A palm-sized quadcopter needs a cover that shields its cell in a 1 m fall and comes off without tools. Measure from the middle of the rotors, on top of the 1 mm circuit board. The cell is 13 mm wide, reaches from 8 mm ahead to 9 mm aft and is 8 mm high; its 9 mm wide end runs on to 11 mm ahead, 7 mm high. Its leads run along its left side, out to 7.4 mm from the middle and up to 5.9 mm high, and the aerial wire along its right side, out to 7.6 mm. The board's tip lies 13.6 mm ahead. The board also has aft-facing edges about 9 mm ahead and 5 mm aft, between 8 and 9 mm to each side. They belong to an arm that starts about 11 mm ahead and a tab that starts 3.3 mm ahead; both pass out under the cover's flank, which can stand on them. A rear arm on each side passes out under it about 13 mm aft, and the board's tail behind that, so the edge must stay above the board there. A switch 1.4 mm high starts 12.9 mm aft, and its knob, from 15.6 mm aft, must stay within reach of a fingernail. The rotor blades sweep 11.9 mm up. Cell and wiring give off about 0.4 W. Every gram shortens the flight. Yearly need: 200,000.

Weight decides the wall: 0.65 mm of PA6, which flows well enough to fill it and bends without cracking at the snaps.

The shell is 29 mm long and rises 10.7 mm above the board, 1.2 mm under the blades. Inside, about 2 mm is left over the cell's middle and less at its ends. Four hooks reach forward under the board's edges, with 0.15 mm of play so that they close on every piece. A rearward shift would free them, and the nose skirt blocks that by bearing on the board's tip. A small cone inside the skirt leads it over the tip. At the tail the edge lifts to 1.8 mm, which clears the switch and leaves its knob outside.

Nine slots in the top let heat out. They run straight up, so blades in the mould's cavity form them against the core. One slide on each side forms the three windows, the sunk pane and the hook gaps. The flanks have 6° of draft.

CAD program (CadQuery, mm):

```python
"""Canopy. The nose points to -x; z = 0 lies 7.8 mm below the board's top, from which the brief measures."""

import math
import cadquery as cq

BOARD_Z = 6.8
BOARD_T = 1
DECK_Z = BOARD_Z + BOARD_T
CATCH_PLAY = 0.15  # behind a square catch, so that it closes on every piece of a lot
CATCH_Z = BOARD_Z - CATCH_PLAY
ROOT_R = 0.15  # at the root of every catch
DECK_NOSE = -13.6  # the canopy's nose skirt bears on it, which keeps the catches under the board
WALL = 0.65
CANOPY_LOW, CANOPY_HIGH = 3, 20
CANOPY_DRAFT = 6
CREASE_R, CREASE_INNER_R = 0.6, 0.25
CANOPY_PLAN = [(-14.3, 0), (-13.6, 3.8), (-11.5, 7.2), (-8, 8.8), (-2, 9), (4, 9), (9, 8.8), (12.8, 7.5), (14.6, 4.3), (14.9, 0)]
ROOF = [(-15.5, 9.4), (-14.2, 12.4), (-12.3, 14.9), (-9.5, 16.7), (-6, 17.9), (-2, 18.5), (2, 18.4), (6, 17.8), (9.5, 17.1), (12.5, 16.3), (15.8, 15)]
ROOF_CROWN, ROOF_HALF = 1.1, 10
VENTS = [
    [(-9.5, 1.4, 0.4), (-7.5, 1.4, 0.9), (-4.3, 1.4, 1.1), (-2, 1.4, 0.4)],
    [(-1.8, 3.2, 0.4), (0.5, 3.9, 0.9), (4.4, 4.7, 0.9), (6.9, 5, 0.4)],
    [(-10.7, 3.2, 0.4), (-9.9, 4.6, 0.8), (-8.6, 5.8, 0.9), (-6, 6.2, 0.9), (-3.8, 6.4, 0.8), (-1.7, 6.5, 0.4)],
    [(12.1, 3.2, 0.4), (12.1, 3.8, 0.6), (11.9, 4.4, 0.6), (11.6, 5, 0.4)],
]
NOSE_VENT = [(-12.6, -2.2, 0.4), (-13, -1, 0.5), (-13, 1, 0.5), (-12.6, 2.2, 0.4)]
VENT_Z = 11.5
WINDOWS = [(-1.6, 2.7, 11.5, 17.1, 0.3), (4.7, 7.9, 11.5, 16.4, 1.2), (9.7, 11, 11.4, 15.5, 0.3)]
WINDOW_R = 0.3
PANE = [(-1, 17), (-4.9, 16.4), (-7.1, 15.7), (-9.4, 14.6), (-10.7, 13.3), (-11.2, 11.5)]
BROW = [(-6.5, 16.5, 0.2), (-8.3, 15.9, 0.3), (-10.1, 14.9, 0.3)]
PANE_DEPTH = 0.15
NOSE_Z, TAIL_Z = 6, 9.6
HEM = [
    (-30, NOSE_Z), (-11.6, NOSE_Z), (-11.4, DECK_Z), (-9.6, DECK_Z), (-9.5, 6.3), (-8.9, 4.9), (-8.5, 4.4), (-7.9, 4.4), (-7.5, 5),
    (-7.2, 8.4), (-6.4, 8.4), (-6.3, 7.3), (-5.7, 6.7), (-4.2, 6.7), (-4.1, DECK_Z), (4.7, DECK_Z), (4.8, 6.3), (5.6, 5.3),
    (6.4, 5.3), (7, 6.6), (10.8, 7.4), (11, TAIL_Z), (30, TAIL_Z),
]
CATCHES = [(-9.8, -8.5), (4.5, 5.8)]  # x from and x to of the gaps over the catches
NOSE_LEAD_R, NOSE_LEAD_IN, NOSE_LEAD_H = 3, 0.5, 1.2  # leads the nose skirt over the board's tip


def both_sides(half):
    """A closed outline from its right half, which starts and ends on the centre line."""
    return [*half, *[(x, -y) for x, y in half[-2:0:-1]]]


def strip_sides(path, widths):
    """The two edges of a strip along a path, mitred at its knees."""
    ways = [(cq.Vector(b) - cq.Vector(a)).normalized() for a, b in zip(path, path[1:])]
    left, right = [], []
    for point, before, after, width in zip(path, [ways[0], *ways], [*ways, ways[-1]], widths):
        way = (before + after).normalized()
        across = cq.Vector(-way.y, way.x) * (width / 2 / way.dot(after))
        left.append(cq.Vector(point) + across)
        right.append(cq.Vector(point) - across)
    return left, right


def canopy_plan(z, inset):
    """The flanks' outline at a height."""
    lean = inset + (z - DECK_Z) * math.tan(math.radians(CANOPY_DRAFT))
    ring = [cq.Vector(p) for p in both_sides(CANOPY_PLAN)]
    steps = list(range(len(ring) + 1))
    guide = cq.Edge.makeSpline(ring, periodic=True, parameters=steps)
    ways = [guide.tangentAt(step, mode="parameter") for step in steps[:-1]]
    points = [p + cq.Vector(w.y, -w.x) * lean + cq.Vector(0, 0, z) for p, w in zip(ring, ways)]
    return cq.Wire.assembleEdges([cq.Edge.makeSpline(points, periodic=True, parameters=steps)])


def roof_sections(inset):
    steps = [0.0]
    for a, b in zip(ROOF, ROOF[1:]):
        steps.append(steps[-1] + math.dist(a, b))
    ridge, sections = cq.Edge.makeSpline([cq.Vector(x, 0, z) for x, z in ROOF], parameters=steps), []
    for (x, z), step in zip(ROOF, steps):
        way = ridge.tangentAt(step, mode="parameter")
        x, z = x + inset * way.z, z - inset * way.x
        section = (
            cq.Workplane("YZ", origin=(x, 0, 0))
            .moveTo(-ROOF_HALF, z - ROOF_CROWN)
            .threePointArc((0, z), (ROOF_HALF, z - ROOF_CROWN))
            .lineTo(ROOF_HALF, 0)
            .lineTo(-ROOF_HALF, 0)
            .close()
        )
        sections.append(section.val())
    return sections


def canopy_flanks(inset):
    plans = [canopy_plan(CANOPY_LOW - inset, inset), canopy_plan(CANOPY_HIGH, inset)]
    return cq.Workplane(obj=cq.Solid.makeLoft(plans, True))


def canopy_body(inset):
    """The canopy's outer form, or with the wall as inset the room in it."""
    return (
        canopy_flanks(inset)
        .intersect(cq.Workplane(obj=cq.Solid.makeLoft(roof_sections(inset))))
        .faces(">Z")
        .edges()
        .fillet(CREASE_INNER_R if inset else CREASE_R)
    )


def swept_slot(workplane, rows):
    """A slot with round ends, through rows of two coordinates and a width."""
    left, right = strip_sides([p[:2] for p in rows], [p[2] for p in rows])
    return (
        workplane.spline(left)
        .tangentArcPoint(right[-1], relative=False)
        .spline(right[::-1])
        .tangentArcPoint(left[0], relative=False)
        .close()
    )


def canopy_vents():
    vents = cq.Workplane()
    for vent in (*VENTS, *[[(x, -y, w) for x, y, w in vent] for vent in VENTS], NOSE_VENT):
        slot = swept_slot(cq.Workplane("XY", origin=(0, 0, VENT_Z)), vent)
        vents = vents.union(slot.extrude(CANOPY_HIGH - VENT_Z))
    return vents


def canopy_panes(reach=15):
    """What is sunk into both flanks ahead of the windows."""
    return (
        cq.Workplane("XZ")
        .spline(PANE)
        .lineTo(PANE[0][0], PANE[-1][1])
        .close()
        .extrude(reach, both=True)
        .union(swept_slot(cq.Workplane("XZ"), BROW).extrude(reach, both=True))
        .cut(canopy_flanks(PANE_DEPTH))
    )


def nose_lead_in():
    return cq.Workplane(
        obj=cq.Solid.makeCone(
            NOSE_LEAD_R + NOSE_LEAD_IN, NOSE_LEAD_R, NOSE_LEAD_H, pnt=cq.Vector(DECK_NOSE + NOSE_LEAD_R, 0, NOSE_Z)
        )
    )


def canopy_side_cuts(reach=15):
    """The windows, and the gaps in which the board lies over the catches."""
    cuts = cq.Workplane()
    for x0, x1, sill, head, corner in WINDOWS:
        window = (
            cq.Workplane()
            .box(x1 - x0, 2 * reach, head - sill, centered=(False, True, False))
            .edges("|Y and (<X or <Z)")
            .fillet(WINDOW_R)
            .edges(">X and >Z")
            .fillet(corner)
        )
        cuts = cuts.union(window.translate((x0, 0, sill)))
    for x0, x1 in CATCHES:
        gap = (
            cq.Workplane()
            .box(x1 - x0, 2 * reach, DECK_Z - CATCH_Z, centered=(False, True, False))
            .edges("|Y and >X")
            .fillet(ROOT_R)
        )
        cuts = cuts.union(gap.translate((x0, 0, CATCH_Z)))
    return cuts


def under_hem(reach=15):
    return (
        cq.Workplane("XZ")
        .polyline([*HEM, (HEM[-1][0], -reach), (HEM[0][0], -reach)])
        .close()
        .extrude(reach, both=True)
    )


canopy = (
    canopy_body(0)
    .cut(canopy_body(WALL))
    .cut(under_hem())
    .cut(nose_lead_in())
    .cut(canopy_side_cuts())
    .cut(canopy_panes())
    .cut(canopy_vents())
)

result = canopy
```
